Tension springs sit in the drive cords of our robot arm. This small fitting joins the end of a spring to the end of a cord, and one design should serve all three spring sizes.

Take the spring's end as zero, with the cord leaving in the positive direction. The springs have wire of 2.2, 1.9 and 1.3 mm and outside diameters of 12.5, 10.5 and 8 mm. Each ends in a hook that crosses the axis at about -0.3 mm; the thickest needs a hole of 2.85 mm. The cord is braided polyethylene, 1.5 mm thick, and ends in a knot.

The hardest pull is 220 N, at the shoulder. The fitting travels with the cord beside other strands, so it should be no wider than the smallest spring. Nothing may cut the cord. Each arm takes twelve, which makes 600 a year.

Six hundred small round pieces a year suit bar turning, and free-cutting brass C360 drills cleanly across such thin sections.

The nose must enter the smallest spring, whose inside is 8 - 2 x 1.3 = 5.4 mm. At 4.4 mm it has 0.5 mm all round. A 3 mm cross hole takes every hook. This is the weakest section: about 3.1 mm² remain beside the hole, so 220 N gives 71 MPa, which the brass can bear.

Behind the nose the body widens to 6 mm, still narrower than the 8 mm spring, and ends at 9 mm with a 0.8 mm chamfer. The cord enters through a 1.7 mm hole on the axis, so that it pulls in line with the spring. At 4.5 mm it meets a 4.5 mm cross hole, where its end comes out, is knotted and is drawn back in. That hole is turned 90° from the hook's, and about 3.7 mm² remain beside it, more than at the nose.

The knot is about 4 mm across. Outside a smaller hole it would reach 3 + 4 = 7 mm from the axis, where the smallest spring reaches only 4 mm. In the 4.5 mm hole it lies on the axis and reaches 2 mm, within the 6 mm body, so the fitting keeps to the width asked for with its knot too. Each cord runs in a loop, with the other loops beside it; the loose end behind the knot must therefore leave the hole on the inside of its own loop.

Sharp edges would cut the cord, above all if it turned 90° over the inner one under the full pull. With its knot inside the eye, it runs straight. Both ends of its own hole, where the pull is, have a smooth 0.3 mm radius. The mouths of the cross hole, which only the slack end touches, have 0.2 mm, to spare the thin walls beside them. Abrasive cord drawn through the holes reaches the inner edge.

CAD program (CadQuery, mm):

```python
"""Cord eye."""

import cadquery as cq

BREAK = 0.4
NOSE_D, NOSE_TIP, NOSE_ROOT, HOOK_Z, HOOK_HOLE = 4.4, -3.4, 1.5, -0.3, 3  # from the spring's end; the shoulder springs' hooks need a hole of 2.85
EYE_D, EYE_END, EYE_KNOT, KNOT_D, CORD_HOLE = 6, 9, 4.5, 4.5, 1.7  # KNOT_D: of the cross hole that takes the knot
CORD_ROUND, MOUTH_ROUND = 0.3, 0.2  # radii at both ends of the cord hole, and at the mouths of the knot hole

NOSE = [(0, NOSE_TIP), (NOSE_D / 2 - BREAK, NOSE_TIP), (NOSE_D / 2, NOSE_TIP + BREAK), (NOSE_D / 2, NOSE_ROOT)]
EYE = [
    *NOSE,
    (EYE_D / 2 - 0.3, NOSE_ROOT),
    (EYE_D / 2, NOSE_ROOT + 0.3),
    (EYE_D / 2, EYE_END - 0.8),
    (EYE_D / 2 - 0.8, EYE_END),
    (0, EYE_END),
]


def make_cord_eye():
    """Every edge that the cord touches is rounded."""
    hook_eye = cq.Workplane("YZ", origin=(-NOSE_D, 0, HOOK_Z)).circle(HOOK_HOLE / 2).extrude(2 * NOSE_D)
    knot_hole = cq.Workplane("XZ", origin=(0, EYE_D, EYE_KNOT)).circle(KNOT_D / 2).extrude(2 * EYE_D)
    cord_hole = cq.Workplane("XY", origin=(0, 0, EYE_KNOT)).circle(CORD_HOLE / 2).extrude(EYE_END - EYE_KNOT)
    eye = (
        cq.Workplane("XZ")
        .polyline(EYE)
        .close()
        .revolve(360, (0, 0), (0, 1))
        .cut(hook_eye)
        .cut(knot_hole)
        .cut(cord_hole)
    )
    eye = eye.edges().filter(
        lambda e: abs(e.Center().y) > CORD_HOLE and abs(e.Center().z - EYE_KNOT) < KNOT_D / 2
    ).fillet(MOUTH_ROUND)
    # Of the edges near the axis, the straight ones are only seams.
    near_axis = cq.selectors.BoxSelector(
        (-CORD_HOLE, -CORD_HOLE, EYE_KNOT), (CORD_HOLE, CORD_HOLE, EYE_END + 1), boundingbox=True
    )
    return eye.edges(near_axis).filter(lambda e: e.geomType() != "LINE").fillet(CORD_ROUND)


result = make_cord_eye()
```
